- Holds the front bearing of a long drive shaft inside a robot's wrist, close behind the bevel gear on the shaft's end, so that the gear keeps its mesh.
- Datum: output face of the wrist's roll reducer, z toward the tool.
- Reducer: a recess of 120 mm, 4 mm deep, with six M6 threads, 15 mm deep, on a 102 mm circle. The part turns with it.
- Bearing: 72 mm outside, 17 wide, its front face at z = 225. It must be held both ways.
- The shaft, 38 mm, runs through the middle.
- Surrounding wrist casting: 132 mm bore up to z = 20, narrowing to 96 at z = 50 and 88 from z = 80.
- Load: 1.5 kN across the bearing at peak torque.
- Runs in grease; 200 pieces a year.

The bearing's middle lies 208 mm beyond the flange's front face, so this is a cantilever, and stiffness matters more than strength. An 84 mm outside leaves 2 mm to the casting, and the 62 mm bore leaves a shoulder for the bearing. This section has 1.72 × 10⁶ mm⁴. At 1.5 kN the end moves 1,500 × 208³ / (3 × 210,000 × 1.72 × 10⁶) = 0.012 mm, little enough for the gear.

Plain C45 is therefore enough, turned from hollow bar. Pilot, bearing seat and groove are cut in one chucking, so the shaft runs true to the reducer.

The flange is 12 mm thick and 119.96 mm across. Of that, 4 mm sit in the recess. Six 6.6 mm holes take the screws.

The bearing lies between the shoulder at z = 208 and a circlip in a 75 mm groove at z = 225. The wall there is still 4.5 mm.

The model, in FreeCAD:

```python
"""Pinion sleeve. z points to the tool, but counts from the elbow: the reducer's output face lies at z = 967."""

import math
import FreeCAD as App
import Part
from FreeCAD import Vector

FOREARM = 1270  # elbow to wrist centre, along axis 4
CLEAR = {6: 6.6}
SLIP = 0.04
GRIP = 0.012


def circle(d, count, start=0):
    """Points evenly spaced on a circle."""
    angles = [math.radians(start + 360 * k / count) for k in range(count)]
    return [(d / 2 * math.cos(a), d / 2 * math.sin(a)) for a in angles]


def cylinder(d, start, end, x=0, y=0):
    """An upright cylinder of diameter d between two heights."""
    return Part.makeCylinder(d / 2, end - start, Vector(x, y, start))


def chamfer_rims(shape, rims, edge=0.5):
    """Chamfers the circular edges given as (diameter, z)."""
    edges = [e for e in shape.Edges if isinstance(e.Curve, Part.Circle)
             and any(abs(2 * e.Curve.Radius - d) < 1e-4 and abs(e.Curve.Center.z - z) < 1e-4 for d, z in rims)]
    return shape.makeChamfer(edge, edges)


BEARING_OUTSIDE, BEARING_WIDTH = 72, 17  # ball bearing 6207
BEARING_SEAT = BEARING_OUTSIDE - GRIP
ROLL_OUTPUT_Z = 967
MITRE_SHOULDER = 78  # from the mitre gears' apex to the shoulder behind the shim
SLEEVE_END = FOREARM - MITRE_SHOULDER
SHOULDER_Z = SLEEVE_END - BEARING_WIDTH
SLEEVE_D, SLEEVE_BORE, SLEEVE_FLANGE, SLEEVE_BOLTS = 84, 62, (120, 12), circle(102, 6)
SLEEVE_Z, SLEEVE_MOUTH = ROLL_OUTPUT_Z - 4, SLEEVE_END + 7
FLANGE_D, FLANGE_TOP = SLEEVE_FLANGE[0] - SLIP, SLEEVE_Z + SLEEVE_FLANGE[1]

flange = cylinder(FLANGE_D, SLEEVE_Z, FLANGE_TOP)
sleeve = flange.fuse(cylinder(SLEEVE_D, SLEEVE_Z, SLEEVE_MOUTH)).removeSplitter()
sleeve = sleeve.cut(cylinder(SLEEVE_BORE, SLEEVE_Z - 1, SLEEVE_MOUTH + 1))
sleeve = sleeve.cut(cylinder(BEARING_SEAT, SHOULDER_Z, SLEEVE_MOUTH + 1))
sleeve = chamfer_rims(sleeve, [
    (FLANGE_D, SLEEVE_Z),
    (FLANGE_D, FLANGE_TOP),
    (SLEEVE_D, SLEEVE_MOUTH),
    (BEARING_SEAT, SLEEVE_MOUTH),
    (SLEEVE_BORE, SHOULDER_Z),
    (SLEEVE_BORE, SLEEVE_Z),
])

notch = cylinder(75, SLEEVE_END, SLEEVE_END + 2.65)  # DIN 472
holes = [cylinder(CLEAR[6], SLEEVE_Z - 1, FLANGE_TOP, x, y) for x, y in SLEEVE_BOLTS]

result = sleeve.cut([notch] + holes)
Part.show(result)
```
